A toy robot's arm swings on an axle and must stay at any angle. This piece links that axle to the joint above and provides the holding friction.

- Swing axle: along z through the origin, an acetal cross 4.75 mm over the tips. It turns inside this piece.
- Link axle: the same section with 1.85 mm arms, along x, its tip 4.15 mm from the origin. Its arms lie at 45 degrees to z. It must not turn in this piece.
- The next connector on the link axle begins at x = 12.2 mm.
- Neighbours on the swing axle stand 4.1 mm either side of the centre.
- The arm's weight asks 0.0026 N m. The joint should hold twice that after years, and turn by hand below 0.04 N m.
- It is pushed on by hand.
- 100,000 a year, one shape for both arms.

The joint has to rub steadily in spite of wear and moulding scatter. A closed hole would lose its grip with a few hundredths of wear, so I make the eye a spring: bored to 4.69 mm, 0.06 mm under the axle, and slit by 1.1 mm on the side away from the leg. The two jaws open and keep pressing.

Acetal springs well. On an axle that is acetal too, it wears faster than on steel or another plastic, and it may squeak. I estimate 0.021 to 0.034 N m when new and 0.006 at the loosest once it has relaxed, still twice the arm's need, but that leaves out wear. At the loosest, 0.01 mm of wear takes at least a sixth of the grip and leaves 0.005, just short of the 0.0052 asked. This has to be tested over time. If it wears that much or squeaks, this piece should be moulded in PBT, which runs better on acetal, with the bore set anew and tested again.

The eye is 7.8 mm across and 7.8 mm long, inside the 8.2 mm between neighbours. The leg ends at 11.8 mm, short of the next connector. Its blind socket reaches to 4.0 mm from the origin and is turned by 45 degrees to match the link axle. A cross looks the same turned either way, so one shape serves both arms.

One slide forms the socket; the mould halves form eye and slit.

The part in CadQuery (millimetres):

```python
"""Shoulder connector. Its eye is slit: the two jaws spring on the arm's axle and hold the swing."""

from math import cos, radians, sin, tan
import cadquery as cq

PITCH = 8
THICK = 7.8
RECESS = 6.2  # counterbore that takes a pin's lip or collar
RECESS_DEEP = 0.8
AXLE = 4.75
AXLE_ARM = 1.85
SOCKET_GRIP = 0.04  # interference in a straight hole, which grips over its whole depth
AXLE_PLAY = 0.08  # over the arms' flanks and the other two tips, so that the hole can spring oval
SQUEEZE = 0.06  # by which a slit eye is sprung on its axle
LEAD_IN = 0.4
DRAFT = 0.7
LEG = 11.8  # from the pin hole to the end of a leg
LEG_D = 7.2
LEG_FLATS = 6.7
EYE_SLIT = 1.1
SHOULDER_TWIST = 45  # between the shoulder's two axes
SLOPE = tan(radians(DRAFT))


def turned(points):
    """A solid of revolution about z from (radius, z) points."""
    return cq.Workplane("XZ").polyline(points).close().revolve(360, (0, 0, 0), (0, 1, 0))


def pin_hole(d):
    """A straight pin hole along z, with a recess at each end."""
    floor = THICK / 2 - RECESS_DEEP
    half = [(d / 2, floor), (RECESS / 2, floor), (RECESS / 2 + SLOPE, floor + 1), (0, floor + 1)]
    return turned([*half, *[(r, -z) for r, z in half[::-1]]])


def socket(twist):
    """A blind axle hole in the end of the leg: two ends of its cross grip, and its flanks carry the torque."""
    turn = radians(twist)
    floor = cq.Plane(origin=(LEG - THICK, 0, 0), xDir=(0, -sin(turn), cos(turn)), normal=(1, 0, 0))
    deep = THICK + 0.1
    arm = AXLE_ARM + AXLE_PLAY
    grip = (
        cq.Workplane(floor).circle((AXLE - SOCKET_GRIP) / 2).extrude(deep)
        .intersect(cq.Workplane(floor).rect(2 * PITCH, arm).extrude(deep))
    )
    loose = (
        cq.Workplane(floor).circle((AXLE + AXLE_PLAY) / 2).extrude(deep)
        .intersect(cq.Workplane(floor).rect(arm, 2 * PITCH).extrude(deep))
    )
    mouth = (
        cq.Workplane("XY")
        .polyline([(LEG + 0.1, 0), (LEG + 0.1, AXLE_ARM / 2 + 0.9), (LEG - 0.8, AXLE_ARM / 2), (LEG - 0.8, 0)])
        .close()
        .revolve(360, (0, 0, 0), (1, 0, 0))
    )
    return grip.union(loose).union(mouth)


# the eye's boss, drafted from its middle
top = THICK / 2
rim = top - top * SLOPE
boss = turned([(0, -top), (rim, -top), (THICK / 2, 0), (rim, top), (0, top)])

# a connector's leg, with four flats
leg = (
    cq.Workplane("YZ").circle(LEG_D / 2).extrude(LEG)
    .faces(">X").chamfer(LEAD_IN)
    .intersect(
        cq.Workplane("YZ").transformed(rotate=(0, 0, 45)).rect(LEG_FLATS, LEG_FLATS).extrude(LEG)
    )
)

# the slit widens from its middle to both sides of the eye
narrow = EYE_SLIT / 2
wide = narrow + PITCH / 2 * SLOPE
slit = (
    cq.Workplane("YZ")
    .polyline([
        (narrow, 0), (wide, PITCH / 2), (-wide, PITCH / 2),
        (-narrow, 0), (-wide, -PITCH / 2), (wide, -PITCH / 2),
    ])
    .close()
    .extrude(-PITCH)
)

result = (
    boss.union(leg)
    .cut(socket(90 - SHOULDER_TWIST))
    .cut(pin_hole(AXLE - SQUEEZE))
    .cut(slit)
)
```
